A motor lying crosswise to the gear pins has to drive them, and this gear turns the corner. It runs free on a 2 mm steel pin. Heights are from the fixed boss, 4.5 mm across, that its back rests on.

Input: a 10-tooth pinion, module 0.5, 20 degrees, profile shift 0.3, tip radius 3.1 mm. Its axis is at height 4.6 and points at the pin, and its teeth span 6.8 to 10.8 mm from the pin's axis. The reduction is 3.5.

Output: a 37-tooth spur gear of module 0.5, at 11.9 mm centres and heights 4.6 to 6.8, reduced 3.7 times.

The next gear on the same pin starts at height 8.1. A fixed post of 2.05 mm radius stands 11.9 mm away.

Blocked torque here is 12.6 mN m; free speed is about 3,600 rpm, greased. Yearly need: 20,000.

One acetal moulding combines a 35-tooth crown and a 10-tooth spur pinion, so no joint has to carry torque between them. The disc's radius is 9.6 mm, which leaves 0.25 mm to the fixed post. The crown teeth take the outermost part, from 8.6 to 9.55 mm, where they are widest at the root.

A straight rack tooth would fit the input pinion at one radius only. Each tooth is therefore shaped to the pinion at both ends and blended between, with flanks that lean more toward the rim. The teeth are 1.1 mm high on a 1.35 mm disc. The mesh pushes the gear down onto its boss, which holds the depth of engagement. The bore is 2.1 mm, close on the pin, because tilt would cost tooth contact.

The pinion ends in a plain 3.6 mm hub, 0.15 mm below the next gear, so that no teeth rub on it.

The model, in build123d:

```python
"""Crown gear."""

import math
from functools import cache
from build123d import *

DRAFT = 1
MODULE, PRESSURE_ANGLE = 0.5, 20
PINION_TEETH, PINION_SHIFT, PINION_TIP_R, PINION_THINNING = 10, 0.3, 3.1, 0.05
CROWN_TEETH = 35
CROWN_RATIO = CROWN_TEETH / PINION_TEETH
GEAR_PLAY = 0.15
THRUST_D, THRUST_H = 3.6, 0.3  # a plain hub ends each pinion, so that no teeth rub on the next gear
CROWN_Z, CROWN_DISC, CROWN_R, CROWN_BORE = 3, 1.35, 9.6, 2.1  # the crown runs on its boss, where the mesh pushes it
CROWN_TOOTH_R, CROWN_TOOTH_H, CROWN_THINNING = (8.6, 9.55), 1.1, 0.13  # contact ratio 1.3, and 1.2 when it tilts on its pin
MOTOR_Z = 7.6
SECOND_STEP_Z = 11.1
UP = (Align.CENTER, Align.CENTER, Align.MIN)


def lean(height, draft=DRAFT):
    return abs(height) * math.tan(math.radians(draft))


def boss(d, start, end, at=((0, 0),), draft=DRAFT, mode=Mode.ADD):
    """Round bosses or holes along z: d across at start, and narrowing toward end."""
    radii = [d / 2, d / 2 - lean(end - start, draft)][:: 1 if end > start else -1]
    with Locations(*[(x, y, min(start, end)) for x, y in at]):
        if draft:
            Cone(*radii, abs(end - start), align=UP, mode=mode)
        else:
            Cylinder(d / 2, abs(end - start), align=UP, mode=mode)


def half_tooth(q, teeth, shift, thinning, module=MODULE):
    """Half the angle that an involute tooth spans at radius q."""
    angle, r = math.radians(PRESSURE_ANGLE), module * teeth / 2
    involute = lambda a: math.tan(a) - a
    thick = module * (math.pi / 2 + 2 * shift * math.tan(angle)) - thinning
    return thick / (2 * r) + involute(angle) - involute(math.acos(min(r * math.cos(angle) / q, 1)))


@cache
def spur_outline(teeth, shift, tip_r, thinning, module=MODULE):
    """Involute teeth, one of them on the x axis."""
    r = module * teeth / 2
    base, root = r * math.cos(math.radians(PRESSURE_ANGLE)), r - module * (1.25 - shift)
    half = lambda q: half_tooth(q, teeth, shift, thinning, module)
    radii = [base, base + 0.4 * (tip_r - base), tip_r]
    with BuildSketch() as outline:
        with BuildLine():
            for k in range(teeth):
                at = lambda q, hand, n=k: (q * math.cos(2 * math.pi * n / teeth + hand * half(q)), q * math.sin(2 * math.pi * n / teeth + hand * half(q)))
                Line(at(root, -1), at(base, -1))
                ThreePointArc(*[at(q, -1) for q in radii])
                Line(at(tip_r, -1), at(tip_r, 1))
                ThreePointArc(*[at(q, 1) for q in radii[::-1]])
                Polyline(at(base, 1), at(root, 1), at(root, -1, k + 1))
        make_face()
    return outline.sketch


def pinion_outline():
    return spur_outline(PINION_TEETH, PINION_SHIFT, PINION_TIP_R, PINION_THINNING)


def gear_bore(d, length):
    """A bore with a lead-in at its lower end."""
    boss(d, 0, length, draft=0, mode=Mode.SUBTRACT)
    boss(d + 0.6, 0, 0.3, draft=45, mode=Mode.SUBTRACT)


def geared_hub(pinion, length):
    """A pinion that ends in a plain thrust face."""
    extrude(pinion, length - THRUST_H)
    boss(THRUST_D, length - THRUST_H, length, draft=0)


def crown_tooth_width(r, z):
    """At each radius the crown is a rack that fits the motor's pinion, so its flanks lean more toward the rim."""
    rolling = r / CROWN_RATIO
    angle = math.acos(MODULE * PINION_TEETH / 2 * math.cos(math.radians(PRESSURE_ANGLE)) / rolling)
    gap = 2 * rolling * (math.pi / PINION_TEETH - half_tooth(rolling, PINION_TEETH, PINION_SHIFT, PINION_THINNING))
    return gap - CROWN_THINNING + 2 * (MOTOR_Z - CROWN_Z - z - rolling) * math.tan(angle)


length, top = SECOND_STEP_Z - GEAR_PLAY - CROWN_Z, CROWN_DISC + CROWN_TOOTH_H
with BuildPart() as tooth:
    for r in CROWN_TOOTH_R:
        root, tip = crown_tooth_width(r, CROWN_DISC) / 2, crown_tooth_width(r, top) / 2
        with BuildSketch(Plane.YZ.offset(r)):
            Polygon((-root, CROWN_DISC), (root, CROWN_DISC), (tip, top), (-tip, top), align=None)
    loft(ruled=True)
with BuildPart() as gear:
    geared_hub(pinion_outline(), length)
    boss(2 * CROWN_R, 0, CROWN_DISC, draft=0)
    with PolarLocations(0, CROWN_TEETH):
        add(tooth.part)
    gear_bore(CROWN_BORE, length)

result = gear.part
```
